This part supports the seat slats at mid-width and stops the chair's glide. Coordinates are (y, z): rearward from the base's middle and up from the floor, chair at rest.

The slats' undersides run through (-310, 342), (-284, 378), (-231, 397), (-175, 390), (-121, 375), (-67, 361), (-12, 348), (43, 340) and (149, 333). In front, a stretcher fills y = -195 to -157 below z = 330, 85 deep. Behind, the lower back rail's top face runs from (222, 400) to (267, 387). The back slats end at z = 326.

Seen from the chair, the fixed cross rail's top front edge reaches (99, 177) at the rear stop, its face leaning 4.9° forward. Its top rear edge reaches (281, 158) at the front stop, leaning 4.3° rearward.

Loads: 1,335 N on the seat, 1.2 kN at a stop. Outdoors. 400 a year.

One routed piece of 38 mm HDPE can do both jobs, because the slats, both supports and the cross rail all cross the same plane.

Its top follows the slats. The front lies on the stretcher and butts against its rear face, where two pilots take screws. The rear passes under the back slats, rises behind the rail and hooks 36 mm over it, with two screws down.

Under a sitter, it is weakest over the stretcher's rear face, 55 mm deep. A sitter perched at y = -284 pulls up on the hook with 1,335 × 108 / 426 = 338 N: 138 Nm there, or 7.2 MPa.

Two lugs straddle the cross rail. Their faces are cut to its angle at each stop, so they land flat, lapping it by 35 mm. They are rooted 60 mm above the rail's top. The front one is 45 mm thick at the tip and widens towards its root; even at 45 mm it would see only 1,200 × 77.5 / 12,825 = 7.3 MPa, against 8.3 allowed. The rear one narrows towards its root, because its rear edge leans less than its face. A 45 mm tip would leave 40.2 mm at the root: 1,200 × 77.5 / 10,235 = 9.1 MPa, which is 0.8 too much. So the rear edge lies 5 mm further rearward, from the lug's tip to the top of the hook: the tip is 50 mm thick and the root 45 mm, which sees 7.3 MPa. The lug roots have a 10 mm radius; the peak there needs a test.

The part in FreeCAD (millimetres):

```python
"""Seat bearer. Halves the span of the slats. It lies on the stretcher and hooks over the lower back rail; its two stops straddle the rear cross rail."""

import FreeCAD as App
import Part
from FreeCAD import Vector
from math import acos, cos, degrees, radians, sin

THICK = 38
INSIDE_R = 10  # inside corners that the router leaves
HEAD_Y = 291
CROSS_Y = 191
CROSS_Z = 119
CROSS_H = 136
PIVOT_Z, LINK_L = 205, 170
FRONT_PIVOT_Y, FRONT_LINK_LEAN = -HEAD_Y, 19
REAR_PIVOT_Y, REAR_LINK_LEAN = 253, -10.5  # steeper than the front links, so that the chair hangs level
FORWARD, REARWARD = -21, 25  # swing of the front links from stop to stop
SLAT_W = 50
SLAT_PITCH = 56
NOSE_Y = -310
NOSE_Z = 342
NOSE_FACET = 45
NOSE_ANGLE = 36
SLAT_SLOPES = (19, -7, -15, -15, -13, -8, -4)  # from the nose to the rear slat
REAR_SLAT_W = 128
STRETCHER_Y = -176
STRETCHER_TOP = 330
BEARER_Z, BEARER_KNEE_Y, BEARER_SCREW_DOWN = 262, 0, (34, 54)
STOP_W = {-1: 45, 1: 50}  # at the tip, before and behind the rear cross rail; the one behind narrows to 45 at its root
STOP_LAP, STOP_ROOM = 35, 60  # each stop laps the rear cross rail, and leaves a hand's room above it
HOOK_Y, HOOK_SCREW_Y, HOOK_SCREW_PITCH, BEARER_CLEAR = 30, 48, 18, 7
BACK_Y = 270
BACK_Z = 637
BACK_LEAN = 16
BACK_FOOT = -318
BACK_RAIL_UP = 260
BACK_RAIL_REAR = 66
LONG_SCREW = (5, 70)
PILOT, PILOT_EXTRA, SCREW_PLAY = {4: 3, 5: 3.5}, 1, 0.5


def at(y, z, turn=0):
    """A place in the middle plane, turned about x."""
    return App.Placement(Vector(0, y, z), App.Rotation(Vector(1, 0, 0), turn))


def yz(place):
    return place.Base.y, place.Base.z


def hang(y, lean):
    """The lower pivot, as y and z, of a link that hangs at y and leans so far rearward."""
    return y + LINK_L * sin(radians(lean)), PIVOT_Z - LINK_L * cos(radians(lean))


def glided(swing):
    """Where the chair has gone when the front links have swung so far rearward."""
    front = Vector(*hang(FRONT_PIVOT_Y, FRONT_LINK_LEAN + swing), 0)
    drawn = Vector(*REAR_HANG, 0) - Vector(*FRONT_HANG, 0)
    reach = Vector(REAR_PIVOT_Y, PIVOT_Z, 0) - front
    opening = acos((reach.Length**2 + drawn.Length**2 - LINK_L**2) / (2 * reach.Length * drawn.Length))
    return at(front.x, front.y, degrees(reach.getAngle(drawn) - opening)) * at(*FRONT_HANG).inverse()


REAR_CROSS_RAIL = at(CROSS_Y, CROSS_Z)
FRONT_HANG, REAR_HANG = hang(FRONT_PIVOT_Y, FRONT_LINK_LEAN), hang(REAR_PIVOT_Y, REAR_LINK_LEAN)
BACK = at(BACK_Y, BACK_Z, -BACK_LEAN)
LOW_RAIL = BACK * at(0, -BACK_RAIL_UP)
CORNERS = [at(NOSE_Y, NOSE_Z, 90 - NOSE_ANGLE) * at(NOSE_FACET, 0)]  # of the flats that the slats lie on
for slope in SLAT_SLOPES:
    CORNERS.append(at(*yz(CORNERS[-1]), slope) * at(SLAT_PITCH, 0))
REAR_SLAT = CORNERS[-1] * at(-SLAT_PITCH / 2, 0)


def stop(swing, way):
    """The root and the tip's two corners of the stop that lies flat on the rear cross rail at that swing; way: -1 before the rail, 1 behind it."""
    edge = glided(swing).inverse() * REAR_CROSS_RAIL * at(way * THICK / 2, CROSS_H / 2)
    return [yz(edge * at(y, z)) for y, z in ((0, STOP_ROOM), (0, -STOP_LAP), (way * STOP_W[way], -STOP_LAP))]


shoulder, knee = STRETCHER_Y + THICK / 2, (BEARER_KNEE_Y, BEARER_Z)
ledge, spine = THICK / 2 - BACK_RAIL_UP, BACK_RAIL_REAR + INSIDE_R
hook = [yz(BACK * at(y, z)) for y, z in ((spine + STOP_W[1], ledge + THICK), (HOOK_Y, ledge + THICK), (HOOK_Y, ledge),
                                         (spine, ledge), (spine, BACK_FOOT - BEARER_CLEAR))]
before, behind = stop(REARWARD, -1), stop(FORWARD, 1)

outline = [
    (shoulder, STRETCHER_TOP - 2 * INSIDE_R), (shoulder, BEARER_Z), knee, *before[::-1], *behind, *hook,
    yz(REAR_SLAT * at(REAR_SLAT_W - SLAT_W, 0)), *map(yz, CORNERS[-2::-1]), (NOSE_Y, NOSE_Z),
    (NOSE_Y, STRETCHER_TOP), (shoulder, STRETCHER_TOP),
]
points = [Vector(-THICK / 2, y, z) for y, z in outline]
relief = Part.Arc(  # relief for the stretcher's corner
    points[-1], Vector(-THICK / 2, shoulder + INSIDE_R, STRETCHER_TOP - INSIDE_R), points[0]
).toShape()
profile = Part.Wire(Part.makePolygon(points).Edges + [relief])
bearer = Part.Face(profile).extrude(Vector(THICK, 0, 0))

inside_corners = [
    min(bearer.Edges, key=lambda edge: edge.CenterOfMass.distanceToPoint(Vector(0, *corner)))
    for corner in (knee, before[0], behind[0], *hook[-2:])
]
bearer = bearer.makeFillet(INSIDE_R, inside_corners)

pilots = [
    Part.makeCylinder(
        PILOT[LONG_SCREW[0]] / 2, LONG_SCREW[1] + PILOT_EXTRA,
        Vector(0, STRETCHER_Y - THICK / 2, STRETCHER_TOP - down), Vector(0, 1, 0),
    )
    for down in BEARER_SCREW_DOWN
]
for pilot in pilots:
    bearer = bearer.cut(pilot)

# Clearance holes with countersinks, down through the hook
hook_top = LOW_RAIL * at(HOOK_SCREW_Y, THICK / 2 + THICK)
inward = hook_top.Rotation.multVec(Vector(0, 0, -1))
for x in (HOOK_SCREW_PITCH / 2, -HOOK_SCREW_PITCH / 2):
    head = hook_top.multVec(Vector(x, 0, 0))
    hole = Part.makeCylinder((LONG_SCREW[0] + SCREW_PLAY) / 2, THICK + SCREW_PLAY, head, inward)
    countersink = Part.makeCone(LONG_SCREW[0], 0, LONG_SCREW[0], head, inward)
    bearer = bearer.cut(hole.fuse(countersink))

result = bearer.removeSplitter()
Part.show(result)
```
